Something must keep each wheel of a pool cleaner on its fixed axle, go in by hand, and come out with a screwdriver when the owner changes a tire.

Measure from the axle's end face, outward positive. The outer bearing's face is flush with it; its inner ring is 15 bore and 18.7 outside, and only that ring may be touched. The axle has a cross-shaped bore, 9.2 across and at least 23 deep. One arm of the cross is 5.6 wide and leads to two opposite windows, from −3.5 to −7.5. The other arm is 4.4 wide.

The wheel's cover turns round your part. It has a hole of radius 9.6, then a recess of radius 14.9 with its floor at 8.7; its outer face is at 11.4. A notch for a screwdriver, 4 wide, falls from that face at radius 20 to 10.5 at the recess.

Radial knocks go through the bearings, not through you. Pool water, 240,000 a year.

It is one acetal moulding: a round head, a collar and two barbed prongs.

The collar stops 0.1 short of the bearing's inner ring, so the wheel has hardly any end play and nothing rubs. At radius 9.2 it clears the cover's hole by 0.4. The head, radius 14.6, fills the recess but stays 0.3 off its floor, since the cover turns and the clip does not.

The prongs are 5.4 wide, so they enter only the arm of the cross that leads to the windows. Their tips find the bore before the barbs reach it.

Each barb stands 0.7 beyond the bore. The prongs spring from the head, inside the collar, which gives them 13 of free length. Their strain is below 1.5 × 3.1 × 0.7 / 13² = 2%, safe for acetal. The barb's back leans 25°, so that levering the head draws the clip out instead of breaking it. A side core forms each barb.

No screwdriver would get under a plain head. The cover's notch stops at 10.5, which is 1.5 above the head's underside, and the gap round the rim is only 0.3. So the rim has two opposite notches, 5 wide, which reach in to radius 11.5. At the inner end of each is a lip, 1.3 thick, with its underside at 10 and room beneath it to radius 10.5. Both open downward, so they need no side core.

The owner turns the wheel until the cover's notch faces one of them, and slides a 3.5 × 0.6 blade in over the recess's edge. At 22° it has 3.4 × sin 22° − 0.5 × cos 22° = 0.8 of room, and its tip goes 1 under the lip. Pressed down to 5° over the notch's outer end, at radius 20, it lifts the lip by 11.4 − 8.5 × tan 5° + 0.6 − 10 = 1.3. A barb is out of its window after 0.4.

CAD program (FreeCAD, mm):

```python
"""Wheel clip. z points outward, and the axle's end face lies at z = 5, so the brief's heights are 5 less than these."""

import FreeCAD as App
import Part
from FreeCAD import Vector
from math import cos, radians, tan

DRAFT = 0.6  # degrees
AXLE_END = 5
AXLE_BORE = (9.2, 5.6, 4.4)  # a cross: its span, the arm that takes the clip's prongs, and the arm that is too narrow for them
CATCH_Z = (-2.5, 1.5)
PRONG_R, PRONG_GAP, PRONG_TIP = AXLE_BORE[0] / 2 - 0.2, 4.8, -7.5
CLIP_BARB_R, CLIP_RELEASE = 5.3, 25  # the barb's back leans by so many degrees, so that the clip can be levered out
COVER_TOP = 16.4
CLIP_R, CLIP_SEAT = 14.6, 14
LEVER_R, LEVER_Z, LEVER_W = (11.5, 10.5), 15, 5  # notches for a screwdriver: how far in they and the room under their lips reach, the lips' underside, and the width

ORIGIN, X_AXIS, Z_AXIS = Vector(0, 0, 0), Vector(1, 0, 0), Vector(0, 0, 1)


def drafted(u, width, start, end):
    """A block from u[0] to u[1] in x, centred in y, that is true to size at start and narrows toward end."""
    less = abs(end - start) * tan(radians(DRAFT))
    near = (u[0], u[1], width / 2)
    far = (u[0] + less, u[1] - less, width / 2 - less)
    low, high = (near, far) if start < end else (far, near)
    # A wedge tapers along y, so it is stood up afterwards
    block = Part.makeWedge(low[0], min(start, end), -low[2], -high[2], high[0],
                           low[1], max(start, end), low[2], high[2], high[1])
    block.rotate(ORIGIN, X_AXIS, 90)
    return block


def turned(points):
    """A section of (radius, height) or (radius, height, rounding) corners, revolved about z."""
    flat = [Vector(p[0], 0, p[1]) for p in points]
    corners = []
    for k, point in enumerate(points):
        at = flat[k]
        if len(point) < 3:
            corners.append((at, None, at))
            continue
        radius = point[2]
        come = (at - flat[k - 1]).normalize()
        go = (flat[(k + 1) % len(flat)] - at).normalize()
        turn = come.getAngle(go)
        inward, reach = (go - come).normalize(), radius * tan(turn / 2)
        middle = at + inward * (radius / cos(turn / 2) - radius)
        corners.append((at - come * reach, middle, at + go * reach))
    edges = []
    for (start, middle, end), after in zip(corners, corners[1:] + corners[:1]):
        if middle is not None:
            edges.append(Part.Arc(start, middle, end).toShape())
        edges.append(Part.LineSegment(end, after[0]).toShape())
    return Part.Face(Part.Wire(edges)).revolve(ORIGIN, Z_AXIS, 360)


CLIP_BARB_Z = CATCH_Z[1] + 0.1 - (CLIP_BARB_R - PRONG_R + 0.1) * tan(radians(CLIP_RELEASE))

half = AXLE_BORE[1] / 2 - 0.1
prong = [(0, CLIP_SEAT + 0.5), (CLIP_BARB_R + 0.1, CLIP_SEAT + 0.5), (CLIP_BARB_R, AXLE_END + 0.1), (PRONG_R, AXLE_END + 0.1),
    (PRONG_R - 0.1, CATCH_Z[1] + 0.1), (CLIP_BARB_R, CLIP_BARB_Z), (CLIP_BARB_R, CLIP_BARB_Z - 0.5), (PRONG_R - 0.1, CATCH_Z[0] + 0.3),
    (PRONG_R - 0.4, PRONG_TIP), (0, PRONG_TIP)]
gap = drafted((-PRONG_GAP / 2, PRONG_GAP / 2), 16, PRONG_TIP - 1, CLIP_SEAT + 1)

cover = turned([(0, CLIP_SEAT), (CLIP_R, CLIP_SEAT), (CLIP_R - 0.3, COVER_TOP - 0.3, 1), (6, COVER_TOP + 0.2, 60),
    (0, COVER_TOP + 0.2)])

# Collar, which stops 0.1 short of the bearing's inner ring
collar = turned([(7.35, CLIP_SEAT + 0.5), (9.2, CLIP_SEAT + 0.5), (9.05, AXLE_END + 0.1), (7.5, AXLE_END + 0.1)])

# Two barbed prongs, whose tips find the axle's keyed bore before the barbs enter
prongs = turned(prong).rotated(ORIGIN, Z_AXIS, 90)  # the seam falls in the gap
prongs = prongs.common(drafted((-8, 8), 2 * half, CLIP_SEAT + 1, PRONG_TIP - 1)).cut(gap)

part = cover.fuse([collar, prongs]).removeSplitter()

# Two notches in the rim, each with a lip at its inner end, under which a screwdriver reaches from the cover's notch
for angle in (0, 180):
    for start, top in zip(LEVER_R, (COVER_TOP + 1, LEVER_Z)):
        notch = drafted((start, CLIP_R + 1), LEVER_W, CLIP_SEAT - 0.5, top)
        part = part.cut(notch.rotated(ORIGIN, Z_AXIS, angle))

result = part.removeSplitter()
Part.show(result)
```
